The actuator that swings the loader's arm pushes and pulls with up to 15 kN. Its force runs from an aluminium belt case into two steel ears that pivot on a pin. Design the plate between them, which also closes the case.

Datum is the line of thrust, with y across it toward the motor and z along the pivot pin. The case's open face reaches from y = -65 to 205 and z = ±65. Its walls are 14 mm thick, with 24 mm radii in the pocket's corners, and can be tapped M6, 18 mm deep, wherever you choose. The ears are 20 mm thick, their outer faces at z = ±65, and span y = ±42 where they meet you. The pivot axis is 48 mm behind your outer face. The belt must be reachable for replacement. Yearly need: 60.

Thrust acts at y = 0, far from the middle of the case, so the screws have to sit round that line and not just at the corners. I put four in the corners, 9 mm in from the edges, and two more at y = 70 in the long walls.

Ignoring the far pair, the screws at y = -56 take 15 × 70/126 = 8.3 kN, or 4.2 kN each. On an M6 that is about 210 MPa, fine for grade 8.8.

The plate is S235, 270 x 130 x 12 mm, laser-cut and drilled 6.6 mm; steel lets the ears be welded on. The pair at y = 70 pulls 28 mm beyond the ears: 3.3 kN × 28 mm on a strip 40 mm wide gives about 100 MPa. M6 x 25 screws leave 13 mm in the aluminium. Undoing six of them opens the belt case. They are also all that ties the case to the ears, and so the arm to its brake: before they are undone, the arm must be unloaded and tied against swinging, and the case propped.

CAD program (FreeCAD, mm):

```python
"""Case back. Its x and y here are the brief's y and z; z = 0 is the outer face, which takes the ears, and z = 12 lies on the case."""

import FreeCAD as App
import Part
from FreeCAD import Vector


def grid(xs, ys):
    return [(x, y) for x in xs for y in ys]


def both(size, centre=0):
    return (centre - size, centre + size)


CLEAR = {4: 4.5, 5: 5.5, 6: 6.6, 8: 9, 10: 11, 12: 13.5, 16: 17.5, 20: 22, 24: 26}
CASE_NEAR = -65
CASE_FAR = 205
CASE_HALF = 65
CASE_SCREWS = grid((CASE_NEAR + 9, CASE_FAR - 9), both(CASE_HALF - 9)) + grid((70,), both(CASE_HALF - 7))


def holes(d, places, depth):
    return [Part.makeCylinder(d / 2, depth, Vector(x, y, 0)) for x, y in places]


def box(x0, x1, y0, y1, height, r):
    block = Part.makeBox(x1 - x0, y1 - y0, height, Vector(x0, y0, 0))
    upright = [e for e in block.Edges if e.BoundBox.ZLength > height / 2]
    return block.makeFillet(r, upright)


def make_case_back():
    part = box(CASE_NEAR, CASE_FAR, -CASE_HALF, CASE_HALF, 12, r=3)
    return part.cut(holes(CLEAR[6], CASE_SCREWS, 12))


result = make_case_back()
Part.show(result)
```
